This shell roofs a small quadcopter's electronics and forms the rims round four 46 mm propellers at (±43, ±32); sizes are in mm, with x to the left, y rearward and z up from the floor. It seats on a frame at z 28.8, whose hexagon sockets, 1.42 across flats and 3.4 deep, lie 29.3 from each rotor axis at −136°, −60° and 34° front left, mirrored elsewhere; 1.4 mm screws come up through its 0.9 thick floors: 4 long with heads at (±17.4, −49.3), z 25.3, and 5 long with heads at (±20.5, 0) and (±17.2, 49), z 21.4, under a 0.8 belly cover that meets the frame at z 22.2. Each rim holds a guard's three feet, 5.3 wide with posts at radius 26.1 to 27.2, at ±60° from outward and inward; a 20.8 wide camera cradle fills the nose back to y −44.1, between cheeks of the frame that rise to z 37 ahead of y −52.4, and its two keys, 8.4 high about z 39.7 at y −52.5, reach out to x ±12.5 in forks of the frame that are open above; a bending button panel, 19.2 narrowing to 16.1, fills the roof from y 16 to 53.4, screwed at (±5.5, 18.6), z 40.4; a battery's latch tab, up to 6.4 wide, stands in the tail from y 49 to 55 and slides out rearward; an 11.2 × 17.6 × 0.25 film lies at (0, −23, 53.2), sloping 5.5°. It must shrug off bumps into walls; 100,000 are needed a year.

Roof, fillets and propeller rims are one ABS moulding, open below so that the core lifts straight out. Roof and flanks have 0.9 mm walls, the fillets amidships about 1.1 mm; the rims are solid, 1.8 mm thick. The fillets at nose and tail are drawn solid too, about 3 mm thick at the nose, and would sink and slow the cooling: before the mould is made they must be hollowed from below to 0.9 mm walls, with the screw posts left standing.

The rims reach 31 mm radius, 8 mm beyond the blade tips, so a wall meets them before the blades. Their mouths flare from 27.5 to 29.4 mm radius to round the air's way in. Twelve 1.5 mm pegs crush into the frame's hexagons and keep the rims seated far from any screw. The six screws bite in posts that hang inside, with 1.1 mm pilots, so none is seen from above.

Each guard foot drops into an eye on the rim's inside, 1.25 mm deep radially, whose 1 mm inner bar gives a hook something to catch. The eyes still clear the blades by 2 mm.

A bridge under the front of the roof's opening carries the button panel and leaves the rest of it free to bend. The film lies flush in a raised pad. The pad is drawn solid on the roof, about 2 mm thick in all at its front corners, and would sink there: it too must be hollowed from below before the mould is made, to 0.9 mm under the film. A groove 0.25 mm deep crosses the roof.

The part in build123d (millimetres):

```python
"""Upper shell."""

import math
from functools import cache
from build123d import *

WALL = 0.9
DRAFT = 0.7
SHUT_OFF = 4  # lean of the edges along which the halves of a mould shut on each other
GATE_ROOM = 0.5  # the gap in front of a face that carries a gate's vestige
SLIP = 0.2  # play of a moulded seat, across
PEG = 1.5
PEG_LENGTH = 2.8
ROTOR_X, ROTOR_Y = 43, 32
BELLY_TOP, SPLIT, CHEEK_SEAM = 22.2, 28.8, 37
LIP_R, LIP_TOP, LIP_CROWN, LIP_EDGE, WAIST, WAIST_R = 31, 30.6, 29.4, 1.2, 55.6, 5
BORE_LOW, BORE_HIGH = 26.9, 27.5
LUG_R = 29.3
LUGS, OUTER_LEGS, INBOARD = (-136, -60, 34), (-60, 60), 180
BODY = [
    (-68, 51.9, 11.5, 50.9, 14.2, 47.4, 14.8),
    (-54, 53.4, 11.5, 52.2, 14.2, 48.4, 14.8),
    (-40, 53.7, 11.7, 52.1, 14.1, 46.6, 14.6),
    (-26, 53.1, 11.8, 51.2, 14.3, 42.6, 14.8),
    (-12, 51.6, 11.9, 49.6, 15.1, 39.2, 16.2),
    (2, 49.2, 11.8, 47.2, 15.4, 37.4, 16.6),
    (16, 45.9, 11.6, 44.2, 14.8, 36.2, 15.7),
    (30, 42.6, 11.2, 41.1, 14.0, 34.4, 14.6),
    (44, 39.2, 10.7, 37.9, 14.0, 32.8, 14.6),
    (58, 35.5, 10.2, 34.4, 14.0, 31.2, 14.7),
]
CREASE_BLEND, SHOULDER_BLEND = 1.1, 1.9
TAIL = 56.5
UPPER_SIDE = ((-65.55, 15, 0), (TAIL + 1.1, 15, 0), (54, 58, 0), (-25, 58, 0), (-64.9, 52.2, 8.5))
BEVEL_X = 11.5
BEVEL_SLOPE = 0.85
SADDLE = [(0, 14.3, 39.8, 18.4, 32), (5.4, 14.2, 39.4, 18.1, 29), (10.8, 14.1, 38.2, 17.3, 22.6), (16.2, 14.1, 36, 16.2, 18.3), (21.6, 14.0, 33.6, 15.1, 15.6), (27, 13.7, 32, 14.0, 14.3)]
GUSSET_Y = 52.4
NOSE_GUSSET = [(-GUSSET_Y, 14.2, 36, 15.6, 21.4), (-46, 14.1, 35, 15.3, 17.6), (-39.6, 13.9, 33, 14.3, 14.6)]
TAIL_GUSSET = [(39.6, 13.7, 31.6, 14.1, 14.4), (46, 13.6, 32.2, 15.2, 17), (GUSSET_Y - 0.6, 13.3, 32.6, 15.8, 20.6)]
GROOVE_Y, GROOVE_WIDTH, GROOVE_DEPTH = -0.3, 0.45, 0.25
ICON, ICON_AT, ICON_SLOPE, ICON_FILM, ICON_RIM, ICON_CORNER = (11.2, 17.6), (0, -23, 53.2), -5.5, 0.25, 1, 0.8
DECK_FRONT, DECK_REAR, DECK_HALF, DECK_GAP = 16, 53.9, (9.6, 8.05), 0.2
DECK_SCREWS = [(x, 18.6) for x in (-5.5, 5.5)]
DECK_SEAT = 40.4
DECK_ROOT = 21.5
TAB_HALF = 3.2
TAB_FRONT = 49
PIVOT = (0, -52.5, 39.7)
NOTCH_HALF, NOTCH_REAR = 10.5, -44
KEY = 8.4
LEG = [(10.1, 41.7), (19, 38.3), (27, 32.3), (29.4, 30.6)]
FORK_WIDTH = 5.3
GUARD_SEAT, INBOARD_END = 29.7, 27.8
EYE = (26.05, 27.3)
EYE_WALL = 1
PILOT = 1.1
CLEAR = 1.6
POST_D = 2.9
SHORT_SCREW = 4
NOSE_SEAT = 25.3
NOSE_POSTS = [(x, -49.3) for x in (-17.4, 17.4)]
WEB_POSTS, TAIL_POSTS = [(x, 0) for x in (20.5, -20.5)], [(x, 49) for x in (17.2, -17.2)]
BELLY_POSTS = WEB_POSTS + TAIL_POSTS
POSTS = [(at, NOSE_SEAT) for at in NOSE_POSTS] + [(at, BELLY_TOP) for at in BELLY_POSTS]


def polar(r, angle):
    return r * math.cos(math.radians(angle)), r * math.sin(math.radians(angle))


def slope(angle):
    return math.tan(math.radians(angle))


def box(x, y, z):
    """A block between two values on each axis."""
    x, y, z = sorted(x), sorted(y), sorted(z)
    return Solid.make_box(x[1] - x[0], y[1] - y[0], z[1] - z[0], Plane((x[0], y[0], z[0])))


def around(middle, size):
    return middle - size / 2, middle + size / 2


def rib(x, y, root, tip, draft=DRAFT, lead=0.0):
    """An upright block that has the sizes x and y at its tip, and grows toward its root; lead chamfers the tip."""
    more, way = abs(tip - root) * slope(draft), math.copysign(1, tip - root)
    base = Plane((sum(x) / 2, sum(y) / 2, root), (1, 0, 0), (0, 0, way))
    face = Face.make_rect(abs(x[1] - x[0]) + 2 * more, abs(y[1] - y[0]) + 2 * more, base)
    block = Solid.extrude_taper(face, (0, 0, tip - root), draft)
    return block.chamfer(lead, None, [e for e in block.edges() if abs(e.center().Z - tip) < 1e-3]) if lead else block


def prism(points, plane, span):
    """A polygon in a plane, drawn out between two distances from it."""
    face = Face(Wire.make_polygon([plane.offset(span[0]).from_local_coords(Vector(p)) for p in points]))
    return Solid.extrude(face, plane.z_dir * (span[1] - span[0]))


def post(at, d, root, tip, draft=DRAFT, lead=0.0):
    """An upright round that is d across at its tip, and grows toward its root; lead chamfers the tip."""
    way, r = math.copysign(1, tip - root), d / 2
    end = [(r, tip - way * lead), (r - lead, tip)] if lead else [(r, tip)]
    return turned([(0, root), (r + abs(tip - root) * slope(draft), root), *end, (0, tip)]).translate((*at, 0))


def bore(at, d, mouth, floor, lead=0.2):
    """An upright hole with a lead-in at its mouth."""
    way, r = math.copysign(1, floor - mouth), d / 2
    return turned([(0, mouth), (r + lead, mouth), (r, mouth + way * lead), (r, floor), (0, floor)]).translate((*at, 0))


def turned(points):
    """The solid that an outline of (radius, height) sweeps about z."""
    return Solid.revolve(Face(Wire.make_polygon([(r, 0, z) for r, z in points])), 360, Axis.Z)


def inset(points, depth):
    """An anticlockwise polygon with every side moved inward."""
    out = []
    for k, here in enumerate(map(Vector, points)):
        a, b = (here - Vector(points[k - 1])).normalized(), (Vector(points[(k + 1) % len(points)]) - here).normalized()
        out.append(here + Vector(-a.Y - b.Y, a.X + b.X) * (depth / (1 + a.dot(b))))
    return out


def blended(points, blends, plane):
    """A polygon with blended corners; a blend of None takes all that its neighbours leave."""
    points, edges, ends = [plane.from_local_coords(Vector(p)) for p in points], [], []
    for k, here in enumerate(points):
        before, after = points[k - 1] - here, points[(k + 1) % len(points)] - here
        blend = before.length - blends[k - 1] if blends[k] is None else blends[k]
        ends.append((here + before.normalized() * blend, here + after.normalized() * blend))
    for k, (start, end) in enumerate(ends):
        if (start - ends[k - 1][1]).length > 1e-6:
            edges.append(Edge.make_line(ends[k - 1][1], start))
        if (end - start).length > 1e-6:
            edges.append(Edge.make_bezier(start, points[k], end))
    return Wire(edges)


def eased(rows, steps=3):
    """More rows between evenly spaced ones, on curves that never overshoot them."""
    rates = [[b - a for a, b in zip(*pair)] for pair in zip(rows, rows[1:])]
    slopes = [rates[0], *([2 * p * q / (p + q) if p * q > 0 else 0 for p, q in zip(*pair)] for pair in zip(rates, rates[1:])), rates[-1]]
    cubic = lambda t, a, b, p, q: (1 - t) ** 2 * ((1 + 2 * t) * a + t * p) + t * t * ((3 - 2 * t) * b + (t - 1) * q)
    return [[cubic(i / steps, *v) for v in zip(rows[k], rows[k + 1], slopes[k], slopes[k + 1])] for k in range(len(rates)) for i in range(steps)] + [rows[-1]]


def across(y):
    """The plane across the body at y, with x and z as its axes."""
    return Plane((0, y, 0), (1, 0, 0), (0, -1, 0))


def both(*shapes):
    return [*shapes, *(s.mirror(Plane.YZ) for s in shapes)]


def each_duct(*shapes):
    """Shapes drawn about the front left rotor's axis, at all four ducts."""
    front = both(*(s.translate((ROTOR_X, -ROTOR_Y, 0)) for s in shapes))
    return front + [s.mirror(Plane.XZ) for s in front]


def spun(shape, *angles):
    return [shape.rotate(Axis.Z, a) for a in angles]


@cache
def spine(depth=0.0):
    sections = []
    for y, crown, crease_x, crease_z, shoulder_x, shoulder_z, half in eased(BODY):
        foot = (half + (half - shoulder_x) * (SPLIT - BELLY_TOP) / (shoulder_z - SPLIT), BELLY_TOP - depth)
        left = [foot, (shoulder_x, shoulder_z), (crease_x, crease_z)]
        outline = inset([*left, (0, 2 * crown - crease_z), *((-x, z) for x, z in reversed(left))], depth)
        blends = [0, SHOULDER_BLEND - depth / 2, CREASE_BLEND - depth / 2]
        sections.append(blended(outline, [*blends, None, *reversed(blends)], across(y)))
    return Solid.make_loft(sections)


def side_outline(side, depth, x):
    blends = [max(b - depth / 2, b / 3) for *_, b in side]
    return blended(inset([p[:2] for p in side], depth), blends, Plane.YZ.offset(x))


@cache
def side_block(side, depth=0.0, reach=3.6):
    """The body as seen from the side, with bevelled edges."""
    x = BEVEL_X - 0.85 * depth  # the wall is a little thicker in the bevels
    low = depth + reach * BEVEL_SLOPE
    steps = [(low, -20), (low, -x - reach), (depth, -x), (depth, x), (low, x + reach), (low, 20)]
    return Solid.make_loft([side_outline(side, *s) for s in steps], ruled=True)


@cache
def canopy(depth=0.0):
    return spine(depth) & side_block(UPPER_SIDE, depth)


def fillet_body(rows, depth):
    """A concave fillet from the left flank down to the duct lips."""
    sections = []
    for y, top_x, top_z, knee, toe in rows:
        low = LIP_TOP - 0.2 - depth
        a, b, c = (top_x - depth, y, top_z - depth / 3), (knee - depth, y, low), (toe - depth / 2, y, low)
        corners = [c, (c[0], y, SPLIT - 1), (11, y, SPLIT - 1), (11, y, a[2] - 1.2), a]
        sections.append(Wire([Edge.make_bezier(a, b, c), *(Edge.make_line(p, q) for p, q in zip(corners, corners[1:]))]))
    return Solid.make_loft(sections)


@cache
def saddles(depth=0.0):
    rows = SADDLE if not depth else SADDLE[:-1]
    return both(fillet_body([(-y, *rest) for y, *rest in reversed(rows[1:])] + rows, depth))


def web_room(depth):
    """The hollow under the saddles and the webs between the ducts."""
    with BuildPart() as room:
        add(box((-WAIST + 2, WAIST - 2), (-19, 19), (SPLIT - 2, LIP_TOP - depth)))
        add(saddles(depth * 1.1))
        add(each_duct(post((0, 0), 2 * (LIP_CROWN + depth - WALL / 2), 45, 20)), mode=Mode.SUBTRACT)
    return room.part


def deck_plan(grow):
    """The outline of the rear deck, as an upright prism."""
    with BuildPart() as prism:
        with BuildSketch(Plane.XY.offset(SPLIT + 20)) as plan:
            left = [(DECK_HALF[0] + grow, DECK_FRONT - grow), (DECK_HALF[1] + grow, DECK_REAR + grow)]
            Polygon(*left, *((-x, y) for x, y in reversed(left)), align=None)
            fillet(plan.vertices().group_by(Axis.Y)[0], 1.5 + grow)
        extrude(amount=-17, taper=DRAFT)
    return prism.part


ICON_PLACE = Location(ICON_AT, (ICON_SLOPE, 0, 0))


def camera_notch():
    return rib((-NOTCH_HALF + 0.08, NOTCH_HALF - 0.08), (-70, NOTCH_REAR - 0.08), BELLY_TOP - 5, 60, 0.5)


def cheek_end(z):
    """Where the lower cheeks end at height z; their seam with the shell leans forward."""
    return -GUSSET_Y - (z - SPLIT) * slope(SHUT_OFF)


def duct_lips():
    with BuildPart() as lips:
        with BuildSketch(Plane.XY.offset(SPLIT)) as plan:
            with GridLocations(2 * ROTOR_X, 2 * ROTOR_Y, 2, 2):
                Circle(LIP_R)
            Rectangle(2 * WAIST, 2 * ROTOR_Y)
            fillet([v for v in plan.vertices() if abs(abs(v.X) - WAIST) < 0.01], WAIST_R)
        extrude(amount=LIP_TOP - SPLIT)
        fillet([e for e in lips.edges().group_by(Axis.Z)[-1] if e.geom_type == GeomType.CIRCLE or abs(e.center().X) > ROTOR_X], LIP_EDGE)
        with BuildPart(mode=Mode.PRIVATE) as bell:
            with BuildSketch(Plane.XZ):
                with BuildLine():
                    Polyline((LIP_CROWN, LIP_TOP), (LIP_CROWN, LIP_TOP + 1), (0, LIP_TOP + 1), (0, SPLIT), (BORE_HIGH, SPLIT))
                    RadiusArc((BORE_HIGH, SPLIT), (LIP_CROWN, LIP_TOP), 2.4)
                make_face()
            revolve(axis=Axis.Z)
        add(each_duct(bell.part), mode=Mode.SUBTRACT)
    return lips.part


def guard_seats():
    """Recesses in a duct's lip for the guard's three feet."""
    wide = around(0, FORK_WIDTH + 0.3)
    outer, inboard = box((BORE_LOW - 1, LEG[-1][0] + 0.15), wide, (GUARD_SEAT, 35)), box((BORE_LOW - 1, INBOARD_END + GATE_ROOM), wide, (GUARD_SEAT, 35))
    return [*spun(outer, *OUTER_LEGS), *spun(inboard, INBOARD)]


def guard_eyes():
    """The three eyes on the inside of a duct's lip."""
    with BuildPart() as eye:
        with BuildSketch(Plane.XY.offset(SPLIT)) as plan:
            with Locations((EYE[0] - EYE_WALL, 0)):
                Rectangle(INBOARD_END + GATE_ROOM - SLIP - EYE[0] + EYE_WALL, FORK_WIDTH + SLIP + 2 * EYE_WALL, align=(Align.MIN, Align.CENTER))
            fillet(plan.vertices().group_by(Axis.X)[0], EYE_WALL)
            with Locations((sum(EYE) / 2, 0)):
                Rectangle(EYE[1] - EYE[0], FORK_WIDTH + SLIP, mode=Mode.SUBTRACT)
        extrude(amount=GUARD_SEAT - SPLIT)
    return spun(eye.part, *OUTER_LEGS, INBOARD)


@cache
def make_upper_shell():
    with BuildPart() as shell:
        add(canopy())
        # the line across the roof
        add(box((-20, 20), around(GROOVE_Y, GROOVE_WIDTH), (CHEEK_SEAM - 0.5, 60)) - spine(GROOVE_DEPTH), mode=Mode.SUBTRACT)
        add(duct_lips())
        add(saddles())
        add(both(fillet_body(NOSE_GUSSET, 0), fillet_body(TAIL_GUSSET, 0)))
        # raised pad for the icon panel
        with BuildSketch(Plane(ICON_PLACE).offset(-1.6)):
            RectangleRounded(ICON[0] + 2 * ICON_RIM + 1.4, ICON[1] + 2 * ICON_RIM + 1.4, 2.2)
        extrude(amount=1.6 + ICON_FILM, taper=30)
        with BuildSketch(Plane(ICON_PLACE)):
            RectangleRounded(ICON[0] + 0.2, ICON[1] + 0.2, ICON_CORNER + 0.1)
        extrude(amount=1, mode=Mode.SUBTRACT)
        # hollow, and open below
        add(canopy(WALL), mode=Mode.SUBTRACT)
        add(web_room(WALL), mode=Mode.SUBTRACT)
        cheeks = [(-80, SPLIT), (cheek_end(SPLIT), SPLIT), (cheek_end(CHEEK_SEAM), CHEEK_SEAM), (-80, CHEEK_SEAM)]
        add([box((-80, 80), (-80, 80), (0, SPLIT)), prism(cheeks, Plane.YZ, (-15.5, 15.5))], mode=Mode.SUBTRACT)
        add(camera_notch(), mode=Mode.SUBTRACT)
        # ribs that keep the cradle's keys in their forks
        add([r & spine(WALL / 2) for r in both(rib((NOTCH_HALF + 0.4, 16), around(PIVOT[1], WALL), 55, PIVOT[2] + KEY / 2 + SLIP))])
        # the rear deck's opening, and the bridge that carries the deck
        add(rib(around(0, 2 * (DECK_HALF[0] + WALL)), (DECK_FRONT - 1.1, DECK_ROOT - 0.2), 50, DECK_SEAT - WALL) & spine(WALL / 2))
        add(deck_plan(DECK_GAP) - box((-20, 20), (0, DECK_ROOT + 0.5), (0, DECK_SEAT)), mode=Mode.SUBTRACT)
        add([post(at, CLEAR, DECK_SEAT, DECK_SEAT - WALL, 0) for at in DECK_SCREWS], mode=Mode.SUBTRACT)
        add(rib(around(0, 2 * TAB_HALF + 0.7), (TAB_FRONT, 60), BELLY_TOP, 40), mode=Mode.SUBTRACT)
        # screw posts
        add([post(at, POST_D, SPLIT + 0.5, seat + WALL, lead=0.2) for at, seat in POSTS])
        add([post(at, POST_D + 0.15, CHEEK_SEAM, SPLIT + 0.5) & saddle for at, saddle in zip(WEB_POSTS, saddles(WALL / 2))])
        add([bore(at, PILOT, seat + WALL, seat + SHORT_SCREW + 0.6) for at, seat in POSTS], mode=Mode.SUBTRACT)
        add(each_duct(*(post(polar(LUG_R, a), PEG, SPLIT + 0.1, SPLIT - PEG_LENGTH, 0, 0.3) for a in LUGS)))
        add(each_duct(*guard_seats()), mode=Mode.SUBTRACT)
        add(each_duct(*guard_eyes()))
    return shell.part


result = make_upper_shell()
```
